- One of a pair that ties a prosthetic thumb's nut to its base bracket; when the nut moves, the thumb bends.
- Datum: the lead screw's axis, with x = 0 under the thumb's pivot.
- Bracket stud at (-5, -5.5), nut stud at (7.5, 0) with the thumb open.
- Both studs: bronze, 2.5 mm neck, 1.1 mm long between a shoulder and a 3.4 mm head.
- The link lies flat beside the frame and turns on both studs as the thumb bends 35°.
- Pull: 250 N on each link, from 40 N on the thumb's end.
- Inside a rubber gaiter, greased.
- 2,000 a year.

The studs set the centre distance, √(12.5² + 5.5²) = 13.66 mm, and their necks set the thickness: 1 mm, which leaves 0.1 mm to turn freely.

With a straight pull and no bending, the eye is the weak place. The link is 4.2 mm wide with 2.58 mm holes, so 1.62 mm² is left beside each hole. 250 N gives 154 MPa there, which plain 304 sheet carries.

The shape is a strip with round ends of the same width, laser cut from sheet. A laser's edge is too rough to run on, so both holes are reamed, 0.08 mm over the neck. The link is the same from either face, so it fits on both sides of the thumb.

The part in OpenSCAD (millimetres):

```openscad
// Drive link, lying flat on z = 0: the bracket stud's hole is at the origin, the nut stud's on +X.

$fn = 96;

THUMB_LINK_T = 1;
THUMB_ANCHOR = [-5, -5.5];
THUMB_NUT_X = 7.5;
STUD_NECK = [2.5, THUMB_LINK_T + 0.1];  // diameter, length
eps = 0.01;

module eye_holes(length, diameters, thickness) {
    for (i = [0, 1])
        translate([i * length, 0, -eps])
            cylinder(d = diameters[i], h = thickness + 2 * eps);
}

module flat_link(length, r, diameters, thickness) {
    difference() {
        linear_extrude(thickness)
            hull()
                for (x = [0, length])
                    translate([x, 0]) circle(r);
        eye_holes(length, diameters, thickness);
    }
}

module drive_link() {
    length = norm([THUMB_NUT_X, 0] - THUMB_ANCHOR);
    d = STUD_NECK[0] + 0.08;
    flat_link(length, 2.1, [d, d], THUMB_LINK_T);
}

drive_link();
```
